An aerobatic airplane's battery has to slide fore and aft to set the balance, and it needs a firm base on the side of the 5 mm foam keel. The pack is 70 x 34 x 22 mm and weighs 105 g; its centre moves 51 mm either way from the tray's middle, its 64 mm of loop tape must always lie on hook tape 25 wide, and a strap 13 x 1.2 goes round pack and base at the middle or 34 mm either side of it, through windows in the keel. The horizontal body plate's underside is 37.5 mm above the pack's centreline, the load is 5 g in any direction plus landing knocks, and 3,000 are needed a year.

The tape's travel sets the length: 2 × 51 + 64 = 166 mm. At 5 g the pack pulls with only 5.2 N, but the foam would dent under a tight strap, so the base is 1.5 mm birch plywood, which spreads the load over the keel. Laser cutting gives the outline and slots in one go, without a tool.

The tray is 44 mm wide. Three pairs of slots, 15 x 2 mm, stand 35.2 apart, so the strap drops straight down the sides of the 34 mm pack. Outside each slot 3.4 mm of wood remains.

Two ears, 8 mm wide, rise to 37.5 mm above the centreline. The builder pushes them against the body plate while gluing, and the tray is then at the right height and parallel without measuring. The corners are rounded at 3 mm.

The part in CadQuery (millimetres):

```python
"""Battery tray. Two ears stop against the flat plate and set its depth."""

import cadquery as cq

SHEET = 5                                       # plain foamed polypropylene board of 40 kg/m3
FACE = SHEET / 2
PLY = 1.5                                       # birch aircraft plywood
PACK = (70, 34, 22)
STRAP_PLACES, PACK_SHIFT, PACK_DEPTH = [136, 170, 204], 17, 40
TRAY_WIDE, TRAY_EAR, TRAY_RADIUS = 44, 8, 3
LOOP_LENGTH = 64
STRAP_THICK = 1.2
TRAY_SLOT = (15, 2)
STRAP_SPREAD = PACK[1] + STRAP_THICK
TRAY_MIDDLE = (STRAP_PLACES[0] + STRAP_PLACES[-1]) / 2
TRAY_LONG = STRAP_PLACES[-1] - STRAP_PLACES[0] + 2 * PACK_SHIFT + LOOP_LENGTH

tray = (
    cq.Workplane("XY")
    .rect(TRAY_LONG, TRAY_WIDE)
    .extrude(PLY)
    .edges("|Z")
    .fillet(TRAY_RADIUS)
)

ears = (
    cq.Workplane("XY")
    .pushPoints([(s - TRAY_MIDDLE, (PACK_DEPTH - FACE) / 2) for s in (STRAP_PLACES[0], STRAP_PLACES[-1])])
    .rect(TRAY_EAR, PACK_DEPTH - FACE)
    .extrude(PLY)
)

slots = (
    cq.Workplane("XY")
    .pushPoints([(s - TRAY_MIDDLE, y) for s in STRAP_PLACES for y in (-STRAP_SPREAD / 2, STRAP_SPREAD / 2)])
    .slot2D(*TRAY_SLOT)
    .extrude(PLY)
)

result = tray.union(ears).cut(slots)
```
